This is the fixed member of a 150 mm hand caliper, carrying one fixed jaw for outside and one for inside sizes. Datum: x = 0 at the outside face, y = 0 on the centreline, z = 0 on the back.

1. A slider guides on edges at y ±8 and on the back. Its lips reach in to y ±6.8 at z 3.55.
2. The slider's roller travels to x 229.4; the end face, a depth datum, lies beyond it.
3. The outside face meets a moving face from y -17.5 to -48.
4. The inside edge is at x -5, y 19 to 29. The moving jaw passes behind it, its front at z -0.1.
5. A scale 12.7 wide and 1.05 thick, glue included, lies below the front face.
6. A 3 x 1.2 depth rod runs along the back's centreline.
7. An end stop takes M1.6 screws at x 226.4, y ±6.5, and fills corners beyond x 228, |y| 5.5.
8. A 100 N squeeze acts at y -43.
9. Faces: 50 HRC, rust resistant. 50,000 a year.

Hard, rust-resistant faces point to 420 stainless. Jaws and bar are one piece, so no joint can spoil their squareness. The blank is cut oversize, milled, hardened and then ground on guides and measuring faces. Reliefs 0.5 mm deep let the wheel run out.

The bar is 3.5 mm thick and ends at x = 230, just past the roller. The scale's recess is 13 x 1.1 mm and the rod's groove 3.4 x 1.3 mm, which leaves a 1.1 mm web between them. The squeeze bends the bar beside the jaw with 100 x 43 N mm; over about 104 mm³ that is 41 MPa, which is low for hardened steel.

The long edges are broken by 0.3 mm, so they clear the corners of the slider's channel. The outside jaw thins at 15° to a 1 mm land at its tip, for narrow grooves. The inside jaw is bevelled at 40° to a 0.15 mm land, which keeps the error in small bores low.

CAD program (CadQuery, mm):

```python
"""Beam."""

from math import radians, tan
import cadquery as cq

STROKE = 151
BEAM_L, BEAM_W, BEAM_T, HEAD = 230, 16, 3.5, 13  # the roller stays behind the end face, which is the datum for depths
EDGE, EDGE_BREAK = BEAM_W / 2, 0.3
ROOT_R = 1.5  # the cutter's radius at the roots of the jaws
RELIEF, RELIEF_L = 0.5, 5.5  # run-out for the wheel beside each ground face
FACE_Y, TIP_Y = -17.5, -EDGE - 40  # the outside measuring faces
TIP_L, TIP_LAND, TIP_ANGLE = 11, 1, 15
KNIFE_X, KNIFE_Y, KNIFE_TIP, SHOULDER = -5, 19, 29, 13.5  # the inside measuring edges
KNIFE_BEVEL_Y = 16
KNIFE_LAND = 0.15
FIXED_ANGLE = 40
ROOT_NOTCH_D, ROOT_NOTCH_Y = 2, (13.2, 15)  # at the foot of the fixed inside jaw
RECESS_W, RECESS_D = 13, 1.1
GROOVE_W, GROOVE_D = 3.4, 1.3
BEAM_OUTLINE = [  # x, y and corner radius
    (-HEAD, SHOULDER, 0.5), (-HEAD, -13, 5), (-6.5, -42, 2), (-RELIEF, TIP_Y), (0, TIP_Y), (0, FACE_Y),
    (-RELIEF, FACE_Y + RELIEF), (-RELIEF, RELIEF - EDGE, ROOT_R), (RELIEF_L - RELIEF, RELIEF - EDGE), (RELIEF_L, -EDGE),
    (BEAM_L, -EDGE), (BEAM_L, EDGE), (RELIEF_L, EDGE), (RELIEF_L - RELIEF, EDGE - RELIEF), (0.3, EDGE - RELIEF, ROOT_R),
    (0.3, 15, 5), (-2, 26.5, 3), (KNIFE_X + RELIEF, KNIFE_TIP), (KNIFE_X, KNIFE_TIP), (KNIFE_X, KNIFE_Y),
    (KNIFE_X + RELIEF, KNIFE_Y - RELIEF), (KNIFE_X + RELIEF, SHOULDER)]
SMALL_D = 1.6
STOP_SCREWS = [(BEAM_L - 3.6, side * RECESS_W / 2) for side in (1, -1)]
LUG_X = BEAM_L - 2
LUG_Y = 5.5


def outline(corners):
    """A sketch through corners (x, y) or (x, y, radius)."""
    points = [c[:2] for c in corners]
    sketch = cq.Sketch().polygon(points + points[:1])
    for x, y, *radius in corners:
        if radius:
            sketch = sketch.vertices(cq.selectors.NearestToPointSelector((x, y, 0))).fillet(radius[0]).reset()
    return sketch


def bevel(x, z, angle, side, up, y0, y1):
    """The wedge that a wheel takes off a jaw from y0 to y1. It starts on the edge (x, z) and runs toward side, up or down."""
    run = 6
    top = z + up * run * tan(radians(angle))
    return (
        cq.Workplane("XZ", origin=(0, y0, 0))
        .polyline([(x, z), (x + side * run, top), (x, top)])
        .close()
        .extrude(y0 - y1)
    )


def beam_corners():
    """The two corners of the beam's end that are cut away for the lugs of the end stop."""
    corner = cq.Workplane().placeSketch(
        outline([(LUG_X, LUG_Y, ROOT_NOTCH_D / 2), (BEAM_L, LUG_Y), (BEAM_L, EDGE), (LUG_X, EDGE)])
    ).extrude(BEAM_T)
    return corner.union(corner.mirror("XZ"))


beam = (
    cq.Workplane()
    .placeSketch(outline(BEAM_OUTLINE))
    .extrude(BEAM_T)
    .edges("|X")
    .filter(lambda e: e.Length() > STROKE)
    .chamfer(EDGE_BREAK)
)

root_notch = (
    cq.Workplane()
    .center(KNIFE_X, sum(ROOT_NOTCH_Y) / 2)
    .slot2D(ROOT_NOTCH_Y[1] - ROOT_NOTCH_Y[0] + ROOT_NOTCH_D, ROOT_NOTCH_D, 90)
    .extrude(BEAM_T)
)
recess = cq.Workplane(origin=(0, 0, BEAM_T - RECESS_D)).box(3 * BEAM_L, RECESS_W, RECESS_D, centered=(True, True, False))
groove = cq.Workplane().box(3 * BEAM_L, GROOVE_W, GROOVE_D, centered=(True, True, False))
beam = beam.cut(root_notch).cut(recess).cut(groove)

for up in (1, -1):
    beam = beam.cut(bevel(0, (BEAM_T + up * TIP_LAND) / 2, TIP_ANGLE, -1, up, TIP_Y, TIP_Y + TIP_L))
beam = beam.cut(bevel(KNIFE_X, KNIFE_LAND, FIXED_ANGLE, 1, 1, KNIFE_BEVEL_Y, KNIFE_TIP))

beam = beam.cut(beam_corners())
beam = beam.cut(cq.Workplane().pushPoints(STOP_SCREWS).circle(SMALL_D / 2).extrude(BEAM_T))

result = beam
```
